- Where front and back shells of a robot's skirt meet on its right side, this part keeps them flush and closes the view through the gap.
- Both shells are 3 mm formed ABS. The seam is a vertical plane, y = 0, with a gap of 0.8; y runs to the back.
- Skirt's outside at the seam, from the robot's middle: 94 at 610 above the floor, 109 at 690, 123 at 755, 129 at 812. The surface data give the rest.
- Free length along the seam: 570 to 810 above the floor.
- The front shell stays on; the back shell is pushed on from behind and comes off for service.
- Only light pushes from outside.
- Supply 300 a year.

The back shell has to come off, so the part belongs to the front one: a root glued inside its edge and a tongue that reaches behind the other.

The root is 11.6 wide and 2.7 thick, and follows the shell's inner face with 0.1 for adhesive. The tongue is 2 thick and ends 7 behind the seam's middle, so 6.6 of it lies under the back shell. It keeps 0.3 from that shell, which lets it slide on even when a formed wall varies a little. A push on the back shell closes this 0.3 and then rests on the tongue.

It runs from 575 to 805 high, 230 in all, and covers nearly the whole seam.

The strip curves in two directions and is thin. At 300 a year a mould for it makes no sense, so it is printed in PA12, which bends a little when the shells are joined.

CAD program (CadQuery, mm):

```python
"""Right upper seam strip."""

import math
import cadquery as cq

Z = cq.Vector(0, 0, 1)
FRONT, BACK = -1, 1
SKIRT = [(165, 0, 246, -176, 214, 3), (218, 0, 224, -163, 196, 3), (280, 0, 189, -145, 170, 2.8), (360, 0, 145, -121, 136, 2.5),
         (440, 0, 111, -100, 107, 2.3), (510, 0, 93, -88, 90, 2.2), (555, 0, 90, -85, 85, 2.2), (610, 0, 94, -86, 87, 2.2),
         (690, 0, 109, -93, 95, 2.2), (755, 0, 123, -100, 102, 2.3), (812, 0, 129, -102, 105, 2.3), (850, 0, 120, -97, 98, 2.3),
         (900, 0, 104, -87, 85, 2.3), (930, 0, 102, -86, 82, 2.3)]
SKIRT_BACK_FULLNESS, SKIRT_DRAFT = 2.2, 3
FORMED_WALL = 3
SEAM = 0.4
BOND = 0.1


def polar(r, angle):
    return (r * math.cos(math.radians(angle)), r * math.sin(math.radians(angle)))


LAP, LAP_T, LAP_PLAY, STRIP_W = 7, 2, 0.3, 12  # a lap lies behind each seam of the skirt
UPPER_STRIP = (575, 805)


def block(xs, ys, zs):
    low, high = zip(*map(sorted, (xs, ys, zs)))
    return cq.Workplane("XY", origin=low).box(*(b - a for a, b in zip(low, high)), centered=False)


def eased(rows, count):
    """Rows at even steps, on curves that pass through the given ones and never overshoot them."""
    steps = [math.hypot(b[0] - a[0], max(abs(v - u) for u, v in zip(a[1:5], b[1:5]))) for a, b in zip(rows, rows[1:])]
    rates = [[(v - u) / h for u, v in zip(a, b)] for a, b, h in zip(rows, rows[1:], steps)]
    slopes = [rates[0], *([2 * p * q / (p + q) if p * q > 0 else 0 for p, q in zip(a, b)] for a, b in zip(rates, rates[1:])), rates[-1]]
    out = []
    for i in range(count):
        s, k = i * sum(steps) / (count - 1), 0
        while k < len(steps) - 1 and s > steps[k]:
            s, k = s - steps[k], k + 1
        t, h = s / steps[k], steps[k]
        out.append([(1 + 2 * t) * (1 - t) ** 2 * a + t * (1 - t) ** 2 * h * p + t * t * (3 - 2 * t) * b + t * t * (t - 1) * h * q
                    for a, b, p, q in zip(rows[k], rows[k + 1], slopes[k], slopes[k + 1])])
    return out


def superellipse(angle, fullness):
    c, s = polar(1, angle)
    return polar((abs(c) ** fullness + abs(s) ** fullness) ** (-1 / fullness), angle)


def lofted(sections, inset):
    """A solid through level sections of points, moved inward square to its surface."""
    wires = []
    for i, points in enumerate(sections):
        below, above, last = sections[max(i - 1, 0)], sections[min(i + 1, len(sections) - 1)], len(points) - 1
        runs = [points[min(k + 1, last)] - points[max(k - 1, 0)] for k in range(len(points))]
        normals = [run.cross(b - a).normalized() for run, a, b in zip(runs, below, above)]
        rise = sum(n.z for n in normals) / len(normals)
        moved = [p - (cq.Vector(n.x, n.y, 0) * ((1 - n.z * rise) / (1 - n.z ** 2)) + Z * rise) * inset for p, n in zip(points, normals)]
        curve = cq.Edge.makeSpline(moved, parameters=list(range(len(moved))))
        wires.append(cq.Wire.assembleEdges([curve, cq.Edge.makeLine(moved[-1], moved[0])]))
    return cq.Workplane(obj=cq.Solid.makeLoft(wires))


def skirt_skin(side, inset=0):
    """The skirt's front or back, with draft, running on a little past the seam."""
    sections = []
    for z, _, half, front, back, n in eased(SKIRT, 30):
        depth, fullness = (-front, n) if side == FRONT else (back, SKIRT_BACK_FULLNESS)
        unit = [(1, -0.28), *(superellipse(angle, fullness) for angle in range(0, 181, 15)), (-1, -0.28)]
        sections.append([cq.Vector(side * u * (half - depth * v * math.tan(math.radians(SKIRT_DRAFT))), side * depth * v, z) for u, v in unit])
    return lofted(sections, inset)


def patch(outer, inner, region):
    """The layer between two skins, inside a region."""
    return outer.intersect(region).cut(inner)


def side_lap(wall, root, levels):
    """A strip inside a front shell's left edge, whose tongue lies behind the back shell; root is the depth of its outer face under the skin."""
    inner = wall + LAP_PLAY + LAP_T
    strip = patch(skirt_skin(FRONT, root), skirt_skin(FRONT, inner + 0.5), block((0, 300), (-STRIP_W, -SEAM), levels))
    tongue = patch(skirt_skin(BACK, wall + LAP_PLAY), skirt_skin(BACK, inner), block((0, 300), (-SEAM, LAP), levels))
    return strip.union(tongue)


def make_left_upper_seam_strip():
    return side_lap(FORMED_WALL, FORMED_WALL + BOND, UPPER_STRIP)


result = make_left_upper_seam_strip().mirror("YZ")
```
